A crank in a robot's turret hits its end buffer with 3.5 kN, pressing down. Your part bears the crank's journal and leads that force into the turret floor, so that the gearbox's shaft is spared. Measure from the floor's top under the crank's axis, and from the arm's middle plane. The axis is 91 mm up. The journal is 18 mm and runs with 0.04 mm of play in a PTFE-lined bush, 20 mm outside and 10 long, from the middle plane to 10 mm on the near side. The floor has two M5 threads, 22 mm to each side of the axis and 5 mm on the near side. A finger on the crank swings through the space under the axis, between radii 22 and 53 mm, and comes to 2 mm on the near side. The journal's exact place is known only once the gearboxes are in. We build 200 a year.

The load is a push straight down, so a narrow post will do. Its eye is 30 mm across and 10 wide, as long as the bush, which sees 3,500 / (18 x 10) = 19 MPa.

Under the eye the finger swings past, so the leg is only 7 mm thick, set to the near side, 1 mm clear of it. At 22 mm wide it carries 23 MPa of compression. The eye's middle lies 1.5 mm off the leg's, which adds 29 MPa of bending. Ordinary 6061 takes that easily.

The foot is 56 mm long and 9.7 high, with its top 10 mm above the floor, and stays well below the finger. Its 5.5 mm holes leave the M5 screws some play: the pedestal hangs on the journal until the gearboxes are fixed, and is screwed down where it stands, so it doesn't force the shaft sideways. In height the holes give nothing. The journal's height carries the errors of several parts, and the bush has only 0.04 mm of play, so holding the eye's height in machining isn't enough: screwed straight to the floor, a pedestal of the full 91 mm could force the gearbox's shaft up or down. So the foot's underside stops 0.3 mm above the floor, which leaves the eye 90.7 mm above it. Steel shims in steps of 0.02 mm then fill the gap to the floor while the pedestal hangs on the journal. They are as long and wide as the foot, so that the force goes straight down through them. The right pack is the thinnest that takes the pedestal's weight off the journal: it lifts the eye by 0.02 mm at most, half the play, and the screws can't pull the shaft down. The pedestal is milled from plate in three set-ups, for the far face, the near face and the foot's holes, with 6.5 mm radii where the leg meets eye and foot.

The model, in FreeCAD:

```python
"""Crank pedestal. Bears the crank's journal beside the finger, so that most of the end buffer's 3.5 kN goes into the floor, and not into the gearbox's shaft.
It hangs on the journal until both gearboxes are in, and is then shimmed and screwed down where it stands. The origin lies on the floor under the crank's axis, in the arm's middle plane; the near side is -y."""

import math
import FreeCAD as App
import Part
from FreeCAD import Vector

SHOULDER = (-100, 388)              # x and z of the crank's axis in the robot
CLEAR = {2.5: 2.9, 3: 3.4, 4: 4.5, 5: 5.5, 6: 6.6}
FLOOR_Z = 297
CRANK_BUSH = (18, 20, 10)
PEDESTAL_Y = -10
PEDESTAL_EYE_D, PEDESTAL_LEG, PEDESTAL_FOOT, PEDESTAL_SCREW_X = 30, (22, 7), (56, 10), 22       # leg: width, thickness; foot: length, height of its top over the floor
SHIM_GAP = 0.3                      # the foot's underside stops this far above the floor
Y = Vector(0, 1, 0)
SIDES = (-1, 1)


def polar(r, angle, about=(0, 0)):
    return about[0] + r * math.cos(math.radians(angle)), about[1] + r * math.sin(math.radians(angle))


def hole(d, depth, mouth, direction, lead=0):
    tool = Part.makeCylinder(d / 2, depth, mouth, direction)
    if lead:
        tool = tool.fuse(Part.makeCone(d / 2 + lead, d / 2, lead, mouth, direction))
    return tool


AXIS_H = SHOULDER[1] - FLOOR_Z
PEDESTAL_HOLES = [Vector(s * PEDESTAL_SCREW_X, PEDESTAL_Y + CRANK_BUSH[2] / 2, 0) for s in SIDES]
PEDESTAL_EYE = Vector(0, PEDESTAL_Y, AXIS_H)

(leg_w, leg_t), (foot_l, foot_h), width = PEDESTAL_LEG, PEDESTAL_FOOT, CRANK_BUSH[2]

# shims fill the gap, so the eye follows the journal's height
foot = Part.makeBox(foot_l, width, foot_h - SHIM_GAP, Vector(-foot_l / 2, PEDESTAL_Y, SHIM_GAP))
eye = Part.makeCylinder(PEDESTAL_EYE_D / 2, width, PEDESTAL_EYE, Y)

# The leg is thinner: the finger swings past it. Its inside corners at the foot and the eye are round.
corner_r = 6.5
corner_x = leg_w / 2 + corner_r
drop = math.sqrt((PEDESTAL_EYE_D / 2 + corner_r) ** 2 - corner_x ** 2)
low = (corner_x, foot_h + corner_r)             # centres of the round corners
high = (corner_x, AXIS_H - drop)
touch = math.degrees(math.atan2(drop, -corner_x))       # where the upper one runs into the eye
outline = [                                     # one side of the leg, from the foot up to the eye
    (corner_x, foot_h),
    polar(corner_r, 225, low),
    (leg_w / 2, low[1]),
    (leg_w / 2, high[1]),
    polar(corner_r, (180 + touch) / 2, high),
    polar(corner_r, touch, high),
]
left, right = [[Vector(s * x, PEDESTAL_Y, z) for x, z in outline] for s in SIDES]
right.reverse()
profile = Part.Face(Part.Wire([
    Part.Arc(*left[:3]).toShape(),
    Part.LineSegment(left[2], left[3]).toShape(),
    Part.Arc(*left[3:]).toShape(),
    Part.LineSegment(left[5], right[0]).toShape(),
    Part.Arc(*right[:3]).toShape(),
    Part.LineSegment(right[2], right[3]).toShape(),
    Part.Arc(*right[3:]).toShape(),
    Part.LineSegment(right[5], left[0]).toShape(),
]))
leg = profile.extrude(Y * leg_t)

p = leg.multiFuse([foot, eye]).removeSplitter()
p = p.cut(hole(CRANK_BUSH[1], width, PEDESTAL_EYE, Y, 0.3))
for h in PEDESTAL_HOLES:
    p = p.cut(hole(CLEAR[5], foot_h, h + Vector(0, 0, foot_h), Vector(0, 0, -1)))

result = p
Part.show(result)
```
